Six of these hold the upper deck of a small teaching car above the lower one, so we need 60,000 a year. The facing sides of the decks are 35 mm apart. The lower deck is 4 mm acrylic with a 3.4 mm hole, and an M3 nut 2.4 mm high goes on from beneath. The upper deck is 3 mm acrylic, also with a 3.4 mm hole, and an M3 x 8 screw comes down through it. Beginners will take the upper deck off again and again while the posts stay in place. The worst load is the loaded car, 1.1 kg, picked up by one corner of the upper deck: take 11 N on one post. Two of the posts stand midway between tyres that are 16 mm apart, so leave room for a spanner. Dry indoor use.

The post has to stay on the lower deck when the top screw is undone, so it has a stud below and a tapped hole above.

I turn it from 5 mm hexagon brass bar. Brass cuts and taps quickly, which counts at 60,000 a year, and the bar's flats take the spanner without milling. The body is 35 mm long. Its corners are turned off at both ends, so a round face bears on the acrylic.

The M3 stud is 8 mm long: 4 mm of deck and 2.4 mm of nut leave 1.6 mm over. A relief 2.3 mm across and 1.5 mm long at its root lets the thread run out and the shoulder sit flat. It lies inside the deck's hole, clear of the nut. At that section 11 N gives 2.6 MPa, which is nothing for brass.

The upper screw enters 5 mm. The thread is 7 mm deep in a 9 mm drilling, so the screw never bottoms and the tap has room for its lead.

The part in build123d (millimetres):

```python
"""Long standoff."""

from build123d import *

HANGING = (Align.CENTER, Align.CENTER, Align.MAX)
CUT = Mode.SUBTRACT
M3 = 3
STANDOFF_AF = 5
DECK_GAP = 35
STUD_L = 8
STANDOFF_THREAD = 7
STANDOFF_DRILL = 9
STANDOFF_CHAMFER = 0.4
RELIEF_D, RELIEF_W = 2.3, 1.5


def hexagon(across, height, edge):
    """A hexagon prism with its corners turned off at both ends."""
    with BuildPart() as prism:
        with BuildSketch():
            RegularPolygon(across / 2, 6, major_radius=False)
        extrude(amount=height)
        with BuildSketch(Plane.XZ):
            r = across / 2 - 0.05
            Polygon((0, 0), (r, 0), (r + 2 * edge, 2 * edge), (r + 2 * edge, height - 2 * edge), (r, height), (0, height), align=None)
        revolve(axis=Axis.Z, mode=Mode.INTERSECT)
    return prism.part


with BuildPart() as post:
    add(hexagon(STANDOFF_AF, DECK_GAP, STANDOFF_CHAMFER))
    Cylinder(RELIEF_D / 2, RELIEF_W, align=HANGING)
    with Locations((0, 0, -RELIEF_W)):
        Cylinder(M3 / 2, STUD_L - RELIEF_W, align=HANGING)
    chamfer(post.edges().sort_by(Axis.Z)[0], STANDOFF_CHAMFER)
    with Locations((0, 0, DECK_GAP)):
        Cylinder(M3 / 2, STANDOFF_THREAD, align=HANGING, mode=CUT)
        Cylinder(2.5 / 2, STANDOFF_DRILL, align=HANGING, mode=CUT)

result = post.part
```
